Design the spindle of an air adjuster: turning a knob moves a metering needle 2.5 mm.

It works in a fixed nut. Zero is the nut's seating face and outward is positive. The nut's bore is 6.6 mm from -10.5 to a floor at -4 mm, then M5 × 0.5 up to +1.5 mm. The spindle is fitted from the inner end and must be stopped by that floor when fully open. In that position the needle's shoulder sits at -11 mm; the needle has a 2.54 mm tail, 6 mm long, to be pressed in. At the outer end a knob with a 3.5 mm hole, 7.2 mm deep, is pressed on with its underside at +5 mm.

An O-ring of 5 mm bore and 1 mm cord seals the bore against 5 bar and should hold the setting by friction. 60,000 are needed yearly, two per product.

If the knob or a clip were the outer stop, air pressure would work on a press fit. Here the thread, seal and stop are one piece: a 6.4 mm barrel runs from -11 to -4 mm, and its shoulder meets the nut's floor. At 5 bar the load is 17 N, about 1.4 MPa on the shoulder.

The O-ring's groove is 5 mm in diameter and 1.4 mm wide. In the 6.6 mm bore the cord is squeezed 20%, which seals and adds drag. Five turns of the M5 × 0.5 thread give the 2.5 mm stroke.

The inner end has a 2.5 mm hole, drilled 7.2 mm deep so that the 6 mm tail stops on its shoulder and not on the bottom. Where the hole runs under the thread relief, 0.95 mm of wall remains. The outer end is a 3.54 mm spigot, 6 mm long, for the knob. C360 brass bar suits the turning, threading and knurling.

CAD program (CadQuery, mm):

```python
"""Adjuster spindle. Thread, seal and outer stop are one piece: the knob only turns it, and the needle is only pushed"""

from math import radians, tan
import cadquery as cq


def point(d, angle=118):
    """The height of a cone of that diameter, such as a drill's point."""
    return d / 2 / tan(radians(angle / 2))


M5 = (5, 0.5)
PRESS = 0.04  # interference of press fits
TAIL_D, TAIL, TAIL_DRILLED = 2.5, 6, 7.2  # the needle's knurled tail, pressed in up to its shoulder; the knob's spigot is as long
NUT_FLOOR = -4
SPINDLE_D, SPINDLE_FOOT, SPINDLE_TOP, SPINDLE_TAIL_D = 6.4, -11, 5, 3.5
SPINDLE_GROOVE_D, SPINDLE_GROOVE = 5, (-6.4, -5)  # for an O-ring 5 x 1


def turned(*corners):
    """A solid round Z through corners (diameter, z), closed along the axis."""
    profile = [(0, corners[0][1]), *[(d / 2, z) for d, z in corners if d], (0, corners[-1][1])]
    return cq.Workplane("XZ").polyline(profile).close().revolve(360, (0, 0), (0, 1))


def rod(d, start, end):
    return turned((d, start), (d, end))


def drilled(d, mouth, end):
    """A drilled hole along Z, at its full diameter from mouth to end."""
    return turned((d, mouth), (d, end), (0, end + point(d) * (1 if end > mouth else -1)))


def groove(d, start, end):
    return rod(d + 12, start, end).cut(rod(d, start, end))


def core(thread):
    """The diameter of a thread's relief and of its first chamfer."""
    return round(thread[0] - 1.4 * thread[1], 1)


def relief(thread):
    return round(max(1.5 * thread[1], 1.5), 1)


def stud(thread, shoulder, end):
    """A male thread with a chamfer at its end, and a relief at its shoulder."""
    d, way = thread[0], 1 if end > shoulder else -1
    start = shoulder + way * relief(thread)
    neck = [(core(thread), shoulder), (core(thread), start), (d, start)]
    return turned(*neck, (d, end - way * (d - core(thread)) / 2), (core(thread), end))


def tail(d, shoulder, length):
    """The end of a rod that is pressed into a hole of diameter d."""
    return turned((d + PRESS, shoulder), (d + PRESS, shoulder + length - 0.3), (d + PRESS - 0.6, shoulder + length))


def tail_hole(d=TAIL_D):
    return drilled(d - 0.1, 0, TAIL_DRILLED).union(turned((d + 0.2, 0), (d, 0.1), (d, TAIL_DRILLED - 0.6)))


spindle = (
    rod(SPINDLE_D, SPINDLE_FOOT, NUT_FLOOR)
    .faces("<Z").edges().chamfer(0.3)
    .union(stud(M5, NUT_FLOOR, SPINDLE_TOP))
    .union(tail(SPINDLE_TAIL_D, SPINDLE_TOP, TAIL))
    .cut(groove(SPINDLE_GROOVE_D, *SPINDLE_GROOVE))
    .cut(tail_hole().translate((0, 0, SPINDLE_FOOT)))
)

result = spindle
```
